To tell which way a pool cleaner moves, and when it has stopped at a wall, a plate on its side must lean in the passing water at 0.27 m/s and return upright in still water. It pivots on a fixed post, 8 mm at the root and 7.6 mm at the tip, with 16.6 mm free between its shoulder, 87.7 mm from the machine's middle, and a retaining knob. Two fixed lugs stop it 50 degrees each way, touching 7 to 14 mm above the pivot. The cover's top lies 25 mm above the pivot, inboard of 82 mm. A 10 x 15 mm magnet must swing with it, read by a sensor inboard at 42.5 mm from the middle. The plate stands in sun and pool water; 60,000 are needed a year.

ASA weighs little in water, so the magnet can serve as counterweight as well as signal. It sits in a cup 19 mm below the pivot, with its axis toward the sensor, and weighs about 0.075 N in water. At 50 degrees that gives a righting moment of 1.1 mN m, less about 0.2 for the vane's own weight.

The vane rises 75 mm and has about 1,900 mm² of area, much of it above the cover's top, where its inner edge steps inboard. Upright at 0.27 m/s, drag gives about 3 mN m, enough to lean it over.

It tapers from 5.6 mm at the root, where the lugs strike, to 2.2 mm at the tip, with six cross ribs. At the full 50 degrees, the edge of a rib 46 mm up would come down to 24.8 mm above the pivot, 0.2 mm below the cover's top. So the lowest rib that reaches in over the cover sits 48 mm up, where its edge stays 26.1 mm above the pivot and clears the top by 1.1 mm. The 16 mm hub has 0.45 mm of play on the post, so sand and a slight moment don't bind it. It is injection moulded, parted in the vane's middle, and slides core hub and cup.

CAD program (build123d, mm):

```python
"""Swing plate. Ribbed, tapering vane above its pivot, with the magnet's cup below."""

import math
from build123d import *

RIB_DRAFT = 0.6
SWING_H, SWING_ROOT_T, SWING_TIP_T = 75, 5.6, 2.2
SWING_HUB_R, SWING_HUB_Y, SWING_POST_D = 7, (-104, -88), 8
SWING_OUTLINE = [(-104, 0), (-104, 9), (-107, 24), (-119, SWING_H, 1.5), (-112, SWING_H, 1), (-110, 72), (-88, 72, 2), (-87, 64), (-77, 64, 2), (-76, 56), (-70, 56, 2), (-70, 43, 1), (-88, 42), (-88, 0)]
SWING_RIBS, SWING_RIB_X = [(70, -89), (62, -78), (54, -71), (48, -71), (38, -89), (30, -89)], 5.7  # height and inner end of each, the one at 48 to clear the cover's top at full lean; their reach from the middle
SWING_RIB_R, SWING_LINK_W, SWING_LINK_T = 4.5, 13, 2.5  # the ribs' outer ends; the strap from the hub to the magnet's cup
SWING_MAGNET_R, SWING_MAGNET_Y, SWING_MAGNET, GLUE_GAP = 19, -101, (10, 15), 0.15


def tan(degrees):
    return math.tan(math.radians(degrees))


def outline(points, plane=Plane.XY, grow=0.0):
    """A face from corners (u, v) or (u, v, radius), moved outward by grow."""
    corners = [Vector(p[0], p[1]) for p in points]
    turning = math.copysign(1, sum(a.cross(b).Z for a, b in zip(corners, corners[1:] + corners[:1])))
    runs = []
    for k, corner in enumerate(corners):
        into, away = (corner - corners[k - 1]).normalized(), (corners[(k + 1) % len(corners)] - corner).normalized()
        sides = [Vector(way.Y, -way.X) * turning for way in (into, away)]
        corner += (sides[0] + sides[1]) * (grow / (1 + into.dot(away)))
        if len(points[k]) == 2:
            runs.append([corner])
            continue
        radius = max(points[k][2] + grow * math.copysign(1, into.cross(away).Z * turning), 0.3)
        half = math.acos(into.dot(away)) / 2
        crown = corner + (away - into).normalized() * (radius / math.cos(half) - radius)
        runs.append([corner - into * radius * math.tan(half), crown, corner + away * radius * math.tan(half)])
    edges = []
    for run, following in zip(runs, runs[1:] + runs[:1]):
        edges += [Edge.make_three_point_arc(*run)] if len(run) == 3 else []
        edges += [Edge.make_line(run[-1], following[0])] if (run[-1] - following[0]).length > 1e-6 else []
    return plane * Face(Wire(edges))


def box(u0, u1, v0, v1, radius=None):
    return [(u, v, radius) if radius else (u, v) for u, v in ((u0, v0), (u1, v0), (u1, v1), (u0, v1))]


def mirrored(half):
    """The whole of an outline that is symmetric about its v axis."""
    return [*half, *((-p[0], *p[1:]) for p in reversed(half))]


def prism(points, start, end, draft=0.0, plane=Plane.XY, grow=0.0):
    """The outline drawn from start to end along the plane's normal, narrowing by the draft."""
    first = outline(points, plane.offset(start), grow)
    if not draft:
        return Solid.extrude(first, plane.z_dir * (end - start))
    last = outline(points, plane.offset(end), grow - abs(end - start) * tan(draft))
    return Solid.make_loft([first.outer_wire(), last.outer_wire()], ruled=True)


def rod(diameter, start, end, draft=0.0, at=(0, 0), plane=Plane.XY):
    """A round boss or pin from start to end along the plane's normal, narrowing by the draft."""
    foot = Plane(plane.from_local_coords((*at, start)), plane.x_dir, plane.z_dir * math.copysign(1, end - start))
    length = abs(end - start)
    return Solid.make_cone(diameter / 2, diameter / 2 - length * tan(draft), length, foot) if draft else Solid.make_cylinder(diameter / 2, length, foot)


def along_y(points, reach=300):
    """An (x, z) outline drawn right through along Y."""
    return prism(points, -reach, reach, plane=Plane.XZ)


CUT, KEEP = dict(mode=Mode.SUBTRACT), dict(mode=Mode.INTERSECT)


def vane_side(z):
    return (SWING_ROOT_T + (SWING_TIP_T - SWING_ROOT_T) * z / SWING_H) / 2, z


def swing_holes():
    return [rod(SWING_POST_D + 0.45, -SWING_HUB_Y[1] - 1, 1 - SWING_HUB_Y[0], RIB_DRAFT, plane=Plane.XZ), rod(SWING_MAGNET[0] + GLUE_GAP, -SWING_MAGNET_Y - SWING_MAGNET[1], 1 - SWING_MAGNET_Y, -RIB_DRAFT, (0, -SWING_MAGNET_R), Plane.XZ)]


near, far = (-y for y in SWING_HUB_Y)
cup_d, (y0, z0), (y1, z1, _) = SWING_MAGNET[0] + 4, *SWING_OUTLINE[2:4]
link = [(SWING_LINK_W / 2, SWING_MAGNET_Y + 0.25), (SWING_LINK_W / 2, SWING_MAGNET_Y + SWING_LINK_T)]
with BuildPart() as plate:
    extrude(outline(SWING_OUTLINE, Plane.YZ), SWING_ROOT_T, both=True)
    add(along_y(mirrored([vane_side(-1), vane_side(SWING_H + 1)])), **KEEP)
    for z, inner in SWING_RIBS:
        outer = y0 + 1.5 + (y1 - y0) * (z - z0) / (z1 - z0)
        with BuildPart():
            add([prism(box(outer - 2, inner, z - 0.9, z + 0.9, 0.8), 0, side * SWING_RIB_X, 3, Plane.YZ) for side in (-1, 1)])
            add(prism(mirrored([(SWING_RIB_X, outer, SWING_RIB_R), (SWING_RIB_X, inner + 1)]), z - 2, z + 2), **KEEP)
    add(rod(2 * SWING_HUB_R, far, near, plane=Plane.XZ))
    add(rod(cup_d, -SWING_MAGNET_Y, -SWING_MAGNET_Y - SWING_MAGNET[1] - 1.6, at=(0, -SWING_MAGNET_R), plane=Plane.XZ))
    add(prism(box(-2, 2, -SWING_MAGNET_R, 0), far + 0.5, -SWING_MAGNET_Y - 0.5, plane=Plane.XZ))
    add(prism([(0, SWING_MAGNET_Y + 0.1), *link, (0, SWING_MAGNET_Y + SWING_LINK_T + 0.2), *((-x, y) for x, y in reversed(link))], -SWING_MAGNET_R, 0))
    add(swing_holes(), **CUT)

result = plate.part
```
